One circuit board flies a toy quadcopter: it feeds four motors with 2 A each, four light strips and a camera from a 3.7 V cell. From the aircraft's centre (x to the right for someone who looks at the nose from in front, y toward the tail, z up), bosses for 1.4 mm screws stand at (±17.2, ±16.2) and (−1.5, 34.7), all at one height. Motor and light leads arrive along four arms at 45 degrees, and plug in from above. A slide switch at (5.5, 35) and a camera plug at (−7, 35) are worked from below, through openings in the belly. The cell plugs into a battery socket below the board, whose two leads come up through a window that spans x = ±10 and y = 1 to 21. Posts at (±32.5, 0), (±30, ±30) and (0, 48), each up to 6 mm across, limit the room. The 2.4 GHz antenna points to the nose. The yearly need is 60,000.

Mass counts in the air, so the board is FR4 only 0.8 mm thick, etched, drilled and routed to shape.

Its outline is a T. The front part, 41 × 39 mm, holds the four corner screws. A tail 25 mm wide runs back to y = 38.5 and passes between the rear posts to reach the switch and camera plug. Fingers push up on these from below, and the fifth screw beside them takes that push.

The motor sockets sit at (±17.4, ±5.5) near the side edges, and the light sockets at (±9.5, ±16.5), each in the quarter that faces its arm. Motor pins have 0.8 mm holes at 2 mm pitch; light and camera pins have 0.5 mm holes at 1.25 mm.

The battery socket's leads go into two 1.1 mm holes 3.2 mm apart, above the belly's window. A 0.6 mm hole at the front edge takes the antenna wire.

The model, in build123d:

```python
"""Flight board."""

from build123d import *

SMALL_CLEAR_D = 1.7
POCKET_Y = 35
BOARD_T = 0.8
BOARD_W = 41
BOARD_L = 39
BOARD_TAIL_W = 25
BOARD_TAIL_Y = 38.5
BOARD_CORNER = 1
CORNER_SCREWS = [(x, y) for x in (-17.2, 17.2) for y in (-16.2, 16.2)]
BOARD_SCREWS = [*CORNER_SCREWS, (-1.5, 34.7)]  # the fifth takes the push on switch and camera plug
MOTOR_SOCKET, LIGHT_SOCKET, CAMERA_SOCKET, SWITCH = (17.4, 5.5), (9.5, 16.5), (-7, POCKET_Y), (5.5, POCKET_Y)
SUPPLY_HOLES, SUPPLY_PITCH, SUPPLY_HOLE = (1, 18.1), 3.2, 1.1  # for the battery socket's leads
ANTENNA, WIRE_HOLE = (0, -18), 0.6
CONNECTORS = {"motor": (2, 2, 0.8, 6, 4.5, 6), "light": (2, 1.25, 0.5, 4.25, 3.2, 4.2), "camera": (3, 1.25, 0.5, 5.5, 3.2, 4.2)}
SWITCH_PITCH = 2.5
SWITCH_HOLE = 0.9


def pins(kind):
    count, pitch = CONNECTORS[kind][:2]
    return [(k - (count - 1) / 2) * pitch for k in range(count)]


SIDES = {"front left": (-1, -1), "front right": (1, -1), "rear right": (1, 1), "rear left": (-1, 1)}  # left and right as seen from in front of the nose
UNDER = Rot(180, 0, 0)
MOTOR_SOCKETS = [Pos(sx * MOTOR_SOCKET[0], sy * MOTOR_SOCKET[1], BOARD_T) * Rot(0, 0, 90 * sx) for sx, sy in SIDES.values()]
LIGHT_SOCKETS = [Pos(sx * LIGHT_SOCKET[0], sy * LIGHT_SOCKET[1], BOARD_T) * Rot(0, 0, 90 + 90 * sy) for sx, sy in SIDES.values()]
SOCKETS = {"motor": MOTOR_SOCKETS, "light": LIGHT_SOCKETS, "camera": [Pos(*CAMERA_SOCKET) * UNDER]}
BOARD_OUTLINE = [(way * x, y) for way in (1, -1) for x, y in [(BOARD_W / 2, -BOARD_L / 2), (BOARD_W / 2, BOARD_L / 2), (BOARD_TAIL_W / 2, BOARD_L / 2), (BOARD_TAIL_W / 2, BOARD_TAIL_Y)][::way]]

with BuildPart() as board:
    with BuildSketch() as outline:
        Polygon(*BOARD_OUTLINE, align=None)
        fillet(outline.vertices(), BOARD_CORNER)
        with Locations(*BOARD_SCREWS):
            Circle(SMALL_CLEAR_D / 2, mode=Mode.SUBTRACT)
        for kind, places in SOCKETS.items():
            with Locations(*[tuple((place * Pos(x, 0)).position)[:2] for place in places for x in pins(kind)]):
                Circle(CONNECTORS[kind][2] / 2, mode=Mode.SUBTRACT)
        with Locations(SWITCH):
            with GridLocations(SWITCH_PITCH, 0, 3, 1):
                Circle(SWITCH_HOLE / 2, mode=Mode.SUBTRACT)
        with Locations(SUPPLY_HOLES):
            with GridLocations(SUPPLY_PITCH, 0, 2, 1):
                Circle(SUPPLY_HOLE / 2, mode=Mode.SUBTRACT)
        with Locations(ANTENNA):
            Circle(WIRE_HOLE / 2, mode=Mode.SUBTRACT)
    extrude(amount=BOARD_T)

result = board.part
```
